A gearbox on a sliding plate drives a rack. The fitter needs something fixed behind that plate to push it into mesh in fine steps and hold it there.

Take the middle of the sliding plate's rear edge, at its underside, as datum, with y pointing away from the rack. The edge is 96 mm long and the plate 15 mm thick; it moves up to 2.5 mm either way. The base below has two M6 threads at x = ±40, y = 17. The tooth forces push the gearbox back with 0.4 kN in normal running and 1.8 kN at peak torque. The plate must not tilt or skew while it is pushed. Hall dust, hand tools only. We use three per machine, so 300 a year.

Two M6 jack screws through a fixed bar do the pushing. Standing 22 mm either side of the middle, they let the fitter correct skew as well as depth. Their axes lie 7.5 mm up, half the sliding plate's thickness, so the push doesn't tilt it.

The bar is S235, milled to 96 x 16 x 15 mm. Its 16 mm depth gives each jack screw more than two diameters of thread. It stands 9 mm behind the plate's edge, clear of the 2.5 mm adjustment.

Two M6 screws hold it down, their heads sunk 6.5 mm. At an assumed 9 kN each and a friction of 0.15 they resist 2.7 kN, above the 1.8 kN peak. The jack threads lie inboard of the fixing holes, with 9.5 mm of metal between thread and counterbore. A plain block with holes from two directions needs little milling.

The model, in CadQuery:

```python
"""Push bar. The origin is the middle of its underside, 17 mm behind the datum on the sliding plate's edge; here y points toward the rack."""

import cadquery as cq

M6, M6_CLEAR, M6_COUNTERBORE = 6, 6.6, 11
PLATE_T = 15
ADJUST_L = 96
BAR_W = 16
BAR_SCREW_X = 40
JACK_X = 22

bar = cq.Workplane("XY").box(ADJUST_L, BAR_W, PLATE_T, centered=(True, True, False))

# fixing
bar = (
    bar.copyWorkplane(cq.Workplane("XY", origin=(0, 0, PLATE_T)))
    .pushPoints([(-BAR_SCREW_X, 0), (BAR_SCREW_X, 0)])
    .cboreHole(M6_CLEAR, M6_COUNTERBORE, 6.5)
)

# jack screws
bar = (
    bar.copyWorkplane(cq.Workplane("XZ", origin=(0, -BAR_W / 2, PLATE_T / 2)))
    .pushPoints([(-JACK_X, 0), (JACK_X, 0)])
    .hole(M6, BAR_W)
)

result = bar
```
